- Keeps Olympic weight plates from sliding off a smooth plastic sleeve.
- The sleeve is 50 mm across and has 260 mm of free length, shared with the plates.
- Plates have 51 mm bores, so the clip must stand clearly above the sleeve to hold them.
- One hand puts it on, moves it and takes it off, with no tools, many times in a session.
- One of the sleeves swings up and down with its plates during exercise.
- Sweaty hands, indoor air, sometimes damp.
- Three per product, 60,000 a year.

A coil that is slightly too small grips by itself and opens when its ends are squeezed, so one piece of wire does the whole job. I wind 4 mm spring steel to 48.5 mm inside, 1.5 mm under the sleeve. Fitting it raises the wire's mean radius from 26.25 to 27 mm, a bending stress of about 436 MPa. That is under a third of the wire's strength, which spring steel bears for good.

The 1.5 mm is there for the winding: a wound coil of this size commonly varies by half a millimetre or more either way, so at only 0.4 mm under the sleeve some clips would sit loose and let the plates slide. The handles close from 52 to about 31 degrees apart on the sleeve, which leaves room to squeeze. The model below shows the clip as wound, off the sleeve.

The coil has two turns and 28 degrees, with 0.4 mm between turns so that they slide freely. Each end turns outward on an 8 mm radius into a 94 mm handle, long enough for an easy squeeze. The handles hook back for 40 mm, so no cut wire end points at the palm.

It is coiled and bent from wire, then zinc plated against sweat and baked at about 200 °C within a few hours, because hydrogen from the plating can crack wire this hard.

The part in FreeCAD (millimetres):

```python
"""Clip. Two turns and a little more, with a hooked handle at each end; squeezing the handles opens the coil."""

from math import cos, radians, sin
import FreeCAD as App
import Part
from FreeCAD import Vector

SLEEVE_D = 50
CLIP = (SLEEVE_D, 4, 8, 94, 40)  # what it grips, wire, bend radius, handle, the handle's return
CLIP_GAP, CLIP_GRIP, CLIP_LAP, CLIP_KNEE = 0.4, 0.75, 14, 78  # CLIP_GRIP: how far the coil is wound under the sleeve, each side
Z = Vector(0, 0, 1)


def toward(angle, length=1):
    return Vector(cos(radians(angle)), sin(radians(angle)), 0) * length


def clip_coil(size):
    """The radius and pitch of a clip's coil."""
    return (size[0] + size[1]) / 2 - CLIP_GRIP, size[1] + CLIP_GAP


def flip(v):
    """Half a turn about X, which takes one handle to the other."""
    return Vector(v.x, -v.y, -v.z)


def tangent_arc(start, heading, end):
    """The arc from start to end that sets off along heading, a unit vector."""
    span = end - start
    chord = span * (1 / span.Length)
    middle = start + (heading + chord) * (span.Length / (2 * (1 + heading.dot(chord))))
    return Part.Arc(start, middle, end).toShape()


size = CLIP

(_, d, r, handle, back), (coil, pitch) = size, clip_coil(size)
turn, way = 360 + CLIP_LAP, toward(90 + CLIP_LAP - CLIP_KNEE)

helix = [toward(a, coil) + Z * (pitch * a / 360) for a in (turn * k / 14 for k in range(-14, 15))]
end = helix[-1]
knee = end + toward(CLIP_LAP, r) - toward(CLIP_LAP - CLIP_KNEE, r)
leg = knee + way * handle
hook = leg + Z * (2 * r)
tip = hook - way * back

# the first handle, from its tip to the coil
edges = [
    Part.makeLine(flip(tip), flip(hook)),
    tangent_arc(flip(hook), flip(way), flip(leg)),
    Part.makeLine(flip(leg), flip(knee)),
    tangent_arc(flip(knee), flip(way * -1), helix[0]),
]

# the coil
heading = toward(90 - CLIP_LAP)
for a, b in zip(helix, helix[1:]):
    arc = tangent_arc(a, heading, b)
    heading = arc.tangentAt(arc.LastParameter)
    edges.append(arc)

# the second handle, from the coil to its tip
edges += [
    tangent_arc(end, toward(90 + CLIP_LAP), knee),
    Part.makeLine(knee, leg),
    tangent_arc(leg, way, hook),
    Part.makeLine(hook, tip),
]
wire = Part.Wire(edges)

profile = Part.Wire(Part.makeCircle(d / 2, flip(tip), flip(way)))
result = wire.makePipeShell([profile], True, False, 0)
Part.show(result)
```
